At the front of a prosthetic ankle a hydraulic ram stands out below the body, and the foot's knitted sock would rub on it. Design a guard that covers it and continues the body's rounded front. 1000 a year.

Datum: the ram's axis, at the body's flat underside, with depth measured down along the ram. Round the bore, the underside reaches about 11.3 mm forward and 17 mm to each side. The bore's mouth is 16.8 mm wide, for a 16 mm ram.

The ram stands out by 3 mm at the lowest heel and by 10 mm at the highest. The foot's base tilts with it. At the lowest heel its nose, 16 mm wide, comes up to a depth of 1.5 mm, 11.3 mm ahead of the axis. The guard must let it. The ram leaves a film of hydraulic oil. The space behind the ram must stay open for the base. At a high heel, 4 degrees short of the highest, the base's top lies 9.6 mm deep at the ram's axis, and slopes down toward the front by 8.5 degrees.

The base's nose moves through the space that the guard has to cover, so the guard must yield. I make it a thin rubber skirt, moulded in NBR, which stands the oil film.

A 1.2 mm flange lies against the underside and gives the area for bonding. The nose stops at a depth of 1.5 mm, so it stays clear of that flange. A slot 16.8 mm wide lets the ram through and runs out at the back, where the guard is open.

From the flange a 1.2 mm wall goes down, which thins to about 0.85 mm at the front of its lower edge. It starts 11.3 mm ahead of the axis and 16.6 mm to each side, in line with the body, and draws in toward its lower edge to round the front off. At the lowest heel the nose pushes this wall out by about 1.5 mm.

The lower edge is cut on a slope, about 8.5 mm deep at the back and 11 in front, to follow the base's top at a high heel.

The model, in FreeCAD:

```python
"""Ram guard. A rubber skirt, bonded under the body's front. It rounds that off, and keeps the sock from the ram that stands out at a high heel. At a low heel the base's nose rises into it, and bulges it by 1.5 mm.
z points down the ram and starts 15.5 mm above the body's underside, which lies at RAM_MOUTH; x points to the back."""

import math
import FreeCAD as App
import Part
from FreeCAD import Vector

ANKLE_RANGE, HEEL_SET = 25, 21
LEAD = 0.4
VALVE_LEAN = 10
RAM_D = 16
RAM_LEVER = 16
RAM_SPLAY = 25
RAM_PAD = 22
RAM_MOUTH = 15.5
GUARD_ROWS = [(RAM_MOUTH, -11.3, 16.6), (19.5, -10.5, 15.5), (23.5, -9.6, 13.9), (26, -7.6, 12.3), (27, -6.4, 11.4)]  # down the front ram: depth, front, half width
GUARD_BACK, GUARD_WALL = 7.5, 1.2
PAD_DISC_THICK = 3
PAD_DISC_SUNK = 2.5


def polar(radius, angle):
    return radius * math.cos(math.radians(angle)), radius * math.sin(math.radians(angle))


def pos(x, y, z):
    return App.Placement(Vector(x, y, z), App.Rotation())


def turn(axis, angle):
    return App.Placement(Vector(0, 0, 0), App.Rotation(axis, angle))


X, Y = Vector(1, 0, 0), Vector(0, 1, 0)
FOOT = turn(Y, ANKLE_RANGE / 2 - HEEL_SET - VALVE_LEAN)
UPSIDE_DOWN = turn(X, 180)
RAM = turn(Y, RAM_SPLAY) * pos(-RAM_LEVER, 0, 0) * UPSIDE_DOWN
BODY_RAM = turn(Y, -VALVE_LEAN) * RAM


def even(rows, count):
    """Rows at even steps, on curves that pass through the given ones and never overshoot them."""
    steps = [math.hypot(b[0] - a[0], max(abs(v - u) for u, v in zip(a[1:], b[1:]))) for a, b in zip(rows, rows[1:])]
    rates = [[(v - u) / h for u, v in zip(a, b)] for a, b, h in zip(rows, rows[1:], steps)]
    slopes = [rates[0], *([2 * p * q / (p + q) if p * q > 0 else 0 for p, q in zip(a, b)] for a, b in zip(rates, rates[1:])), rates[-1]]
    out = []
    for i in range(count):
        s, k = i * sum(steps) / (count - 1), 0
        while k < len(steps) - 1 and s > steps[k]:
            s, k = s - steps[k], k + 1
        t, h = s / steps[k], steps[k]
        out.append([(1 + 2 * t) * (1 - t) ** 2 * a + t * (1 - t) ** 2 * h * p + t * t * (3 - 2 * t) * b + t * t * (t - 1) * h * q for a, b, p, q in zip(rows[k], rows[k + 1], slopes[k], slopes[k + 1])])
    return out


def oval(level, u0, u1, v0, v1, points=16):
    """A closed elliptic section at a level."""
    ring = []
    for k in range(points):
        c, s = polar(1, 360 * k / points - 90)
        ring.append(Vector((u0 + u1) / 2 + (u1 - u0) / 2 * c, (v0 + v1) / 2 + (v1 - v0) / 2 * s, level))
    curve = Part.BSplineCurve()
    curve.interpolate(Points=ring, PeriodicFlag=True, Parameters=[float(k) for k in range(points + 1)])
    return Part.Wire([curve.toShape()])


BASE_TOP = RAM_PAD + PAD_DISC_THICK - PAD_DISC_SUNK


def guard_form(wall=0.0):
    sections = [oval(z, front + wall, 2 * GUARD_BACK + 1 - front - wall, wall - half, half - wall) for z, front, half in even(GUARD_ROWS, 8)]
    return Part.makeLoft(sections, True, False, False, 8)


# the outside, up to the back and to the base's top at a low heel
front_side = Part.makeBox(40, 80, 60, Vector(GUARD_BACK - 40, -40, 0))
base_top = BODY_RAM.inverse() * FOOT * RAM * pos(0, 0, BASE_TOP)
above_base = Part.makeBox(100, 100, 50, Vector(-50, -50, -50)).transformed(base_top.toMatrix())
guard = guard_form().common(front_side).common(above_base)

# the hollow, which leaves a floor against the body
hollow = guard_form(GUARD_WALL).common(Part.makeBox(80, 80, 40, Vector(-40, -40, RAM_MOUTH + GUARD_WALL)))
guard = guard.cut(hollow)

# the slot for the ram, open to the back
r = RAM_D / 2 + LEAD
arc = Part.Arc(Vector(0, -r, 0), Vector(-r, 0, 0), Vector(0, r, 0)).toShape()
sides = Part.makePolygon([Vector(0, r, 0), Vector(2 * GUARD_BACK, r, 0), Vector(2 * GUARD_BACK, -r, 0), Vector(0, -r, 0)])
slot = Part.Face(Part.Wire([arc, *sides.Edges])).extrude(Vector(0, 0, RAM_MOUTH + 2 * GUARD_WALL))
guard = guard.cut(slot)

result = guard
Part.show(result)
```
